Welding cables and hoses run side by side along a robot. At four places a split rubber block grips them, and this part holds the block down.

- Rubber block under pressure: 96 mm wide, 50 mm high, 40 mm long along the lines. It must be held on top and on both sides.
- Below it: a flat seat with two M8 screws, 132 mm apart and centred on the block.
- The lines pull and twist with every move of the arm; the block must not creep out.
- Spatter and oil mist; lines are changed in service, so the part is taken off and refitted.
- 4,000 a year, four to each robot.

The shape is a hat: a top, two legs and two feet. Sheet steel does that with four bends, so I laser-cut a strip of 2 mm DC01 and fold it. That steel bends to an inside radius of 2 mm without trouble.

Inside, the hat is 96 × 50 mm, the size of the rubber under pressure. When the feet meet the seat the squeeze is right, and the fitter has nothing to judge. The strip is 40 mm wide and covers the block's full length.

Each foot reaches 78 mm from the middle. The 9 mm holes sit at 66 mm, which leaves 16 mm from the leg's outer face to the screw's centre, enough for an M8 head and its key. The sheet is zinc-plated against oil mist and handling.

CAD program (build123d, mm):

```python
"""Wide clamp."""

import math
from collections import namedtuple
from build123d import *

X, Y, Z = Vector(1, 0, 0), Vector(0, 1, 0), Vector(0, 0, 1)


def facing(way, x=0, y=0, z=0):
    """The plane through a point that looks along way. Its first axis is x, or y if it looks along x."""
    return Plane((x, y, z), x_dir=Y if way.X else X, z_dir=way)


Thread = namedtuple("Thread", "pitch clear head sink key")  # ISO 4762 heads, ISO 273 holes
M = {
    3: Thread(0.5, 3.4, 5.5, 6.5, 2.5), 4: Thread(0.7, 4.5, 7, 8.5, 3), 5: Thread(0.8, 5.5, 8.5, 9.5, 4),
    6: Thread(1, 6.6, 10, 11, 5), 8: Thread(1.25, 9, 13, 14, 6), 10: Thread(1.5, 11, 16, 17.5, 8),
    12: Thread(1.75, 13.5, 18, 19.5, 10), 16: Thread(2, 17.5, 24, 26, 14), 20: Thread(2.5, 22, 30, 33, 17),
    24: Thread(3, 26, 36, 40, 19),
}
Strap = namedtuple("Strap", "inside height span width thread")
WIDE_CLAMP = Strap(96, 50, 132, 40, 8)
STRAP_SHEET = 2


def outline(points):
    """A face inside corners (u, v). A third number rounds the corner, or chamfers it if negative."""
    corners = []
    for before, here, after in zip(points[-1:] + points[:-1], points, points[1:] + points[:1]):
        corner, size = Vector(here[:2]), here[2] if len(here) > 2 else 0
        back, on = ((Vector(p[:2]) - corner).normalized() for p in (before, after))
        half = math.radians(back.get_angle(on)) / 2
        leg = size / math.tan(half) if size > 0 else -size
        crown = corner + (back + on).normalized() * (size / math.sin(half) - size) if size > 0 else None
        corners.append((corner + back * leg, crown, corner + on * leg))
    edges = []
    for (start, crown, end), following in zip(corners, corners[1:] + corners[:1]):
        if crown is not None:
            edges.append(Edge.make_three_point_arc(start, crown, end))
        elif start != end:
            edges.append(Edge.make_line(start, end))
        if end != following[0]:
            edges.append(Edge.make_line(end, following[0]))
    return Face(Wire(edges))


def inset(points, by):
    """The same corners, moved inward."""
    corners = [Vector(p[:2]) for p in points]
    sense = math.copysign(1, sum(a.cross(b).Z for a, b in zip(corners, corners[1:] + corners[:1])))
    moved = []
    for before, here, after, point in zip(corners[-1:] + corners[:-1], corners, corners[1:] + corners[:1], points):
        first, second = (here - before).normalized(), (after - here).normalized()
        mitre = Z.cross(first + second) * (sense * by / (1 + first.dot(second)))
        radius = point[2] - by * math.copysign(1, sense * first.cross(second).Z) if len(point) > 2 and point[2] else 0
        moved.append((here.X + mitre.X, here.Y + mitre.Y, radius))
    return moved


def slab(points, start, end, at=Plane.XY, mode=Mode.ADD, draft=0):
    """Extrudes an outline along the plane's normal; with draft it narrows from start to end."""
    face = at.offset(start) * outline(points)
    if draft:
        narrow = inset(points, abs(end - start) * math.tan(math.radians(draft)))
        loft([face, at.offset(end) * outline(narrow)], ruled=True, mode=mode)
    else:
        extrude(face, end - start, dir=at.z_dir, mode=mode)


def rounds(diameter, start, end, at=Plane.XY, points=((0, 0),), mode=Mode.ADD):
    """Cylinders along the plane's normal."""
    with Locations(*[at.location * Pos(u, v, (start + end) / 2) for u, v in points]):
        Cylinder(diameter / 2, abs(end - start), mode=mode)


def drill(at, points, diameter, depth, above=0):
    rounds(diameter, above, -depth, at, points, Mode.SUBTRACT)


def strip(path, thickness, radius):
    """The section of a bent sheet that lies to the left of a path; radius is the inside one."""
    points, near, far = [Vector(p) for p in path], [], []
    for k, p in enumerate(points):
        ways = [(b - a).normalized() for a, b in zip(points[max(k - 1, 0):k + 1], points[max(k, 1):k + 2])]
        normal = Z.cross(ways[0] + ways[-1]).normalized()
        q = p + normal * (thickness / normal.dot(Z.cross(ways[0])))
        turn = ways[0].cross(ways[-1]).Z
        near.append((p.X, p.Y, turn and radius + thickness * (turn > 0)))
        far.append((q.X, q.Y, turn and radius + thickness * (turn < 0)))
    return near + far[::-1]


SIDE = facing(-Y)  # outlines (x, z), as seen from -Y, along the lines


def strap_holes(strap):
    return [(-strap.span / 2, 0), (strap.span / 2, 0)]


def strap_path(strap):
    half, end = strap.inside / 2, strap.span / 2 + 1.5 * strap.thread
    return [(-end, 0), (-half, 0), (-half, strap.height), (half, strap.height), (half, 0), (end, 0)]


strap = WIDE_CLAMP

with BuildPart() as clamp:
    slab(strip(strap_path(strap), STRAP_SHEET, STRAP_SHEET), -strap.width / 2, strap.width / 2, SIDE)
    drill(Plane.XY, strap_holes(strap), M[strap.thread].clear, 0, STRAP_SHEET)

result = clamp.part
```
